Two of these parts bring 24 V DC from a cable plug to the winding of a valve coil, so 120,000 are needed a year. One shape must serve both places. Depths are below the deck on which the plug sits; sideways distances are from the blade's centre line, in the blade's own plane.

- Plug side: a blade 6.3 x 0.8 mm, standing 12 mm above the deck, to EN 175301-803 form A.
- Coil side: a pocket in the plastic bobbin, 3.0 x 0.8 mm, centred 10.4 mm to one side. It opens upward at 12.2 mm and ends at 15.3 mm. The part must stay in it by itself while the coil is wound.
- Wire: 0.4 mm enamelled copper, which arrives at 10 to 11.2 mm deep and 7.4 to 7.9 mm to the side, to be soldered on.
- Current: 1.14 A with the coil cold.
- Everything below the deck is later buried in plastic, at an estimated 120 °C.

Blade, pocket and wire all lie in one plane, so the terminal can be a flat blank with no bends. Being flat, it also fits both places. It is stamped from 0.8 mm brass, the blade's own thickness, which conducts well and takes solder once tinned.

Below the deck an arm leads from the blade to a tail 10.4 mm to the side. The arm is 2.6 mm wide. There it carries 1.14 / (2.6 x 0.8) = 0.55 A/mm², which hardly warms it.

The tail is 3.08 mm wide in a 3.0 mm pocket. Those 0.08 mm hold it during winding, until the plastic is moulded round it.

A tag 1.2 mm wide and 4 mm long points from the tail back toward the blade's centre line. The wire is wrapped round it and soldered. Its lower edge is 1 mm above the pocket's mouth, which leaves room for the wrap.

The blade's tip has 1 mm corner radii, which lead it into the plug's contacts.

The part in CadQuery (millimetres):

```python
"""Power terminal. A flat blank from its (x, y, radius) corners."""

import cadquery as cq

AXIS_Z = 23.5
BLOCK_FROM = 23.3
BLOCK_TO = 27.3
DECK_Z = 63
DECK_H = DECK_Z - AXIS_Z
BLADE_W = 6.3
BLADE_T = 0.8
BLADE_R = 1
BLADE_H = 12
TAIL_X, TAIL_SLOT, TAIL_R, ROOT_TOP, ROOT_END, TAG_W, TAG_L = 10.4, 3, 0.5, 1, 3.6, 1.2, 4
TAIL_W = TAIL_SLOT + 0.08
TAG_UP = BLOCK_TO + 1
TAIL_END = BLOCK_FROM + 0.9


def power_outline():
    """With the deck at y = 0. The tail stands in the bobbin; the wire is wrapped round the tag and soldered."""
    x, left, right = BLADE_W / 2, TAIL_X - TAIL_W / 2, TAIL_X + TAIL_W / 2
    tag, end = TAG_UP - DECK_H, TAIL_END - DECK_H
    return [(x, BLADE_H, BLADE_R), (-x, BLADE_H, BLADE_R), (-x, -ROOT_END, BLADE_R), (left, -ROOT_END, BLADE_R), (left, tag + TAG_W),
            (left - TAG_L, tag + TAG_W), (left - TAG_L, tag), (left, tag), (left, end, TAIL_R), (right, end, TAIL_R),
            (right, -ROOT_TOP, BLADE_R), (x, -ROOT_TOP, TAIL_R)]


outline = power_outline()

terminal = (
    cq.Workplane("XY")
    .workplane(offset=-BLADE_T / 2)
    .polyline([corner[:2] for corner in outline])
    .close()
    .extrude(BLADE_T)
)
for x, y, radius in (corner for corner in outline if len(corner) == 3):
    terminal = terminal.edges(cq.selectors.NearestToPointSelector((x, y, 0))).fillet(radius)

result = terminal
```
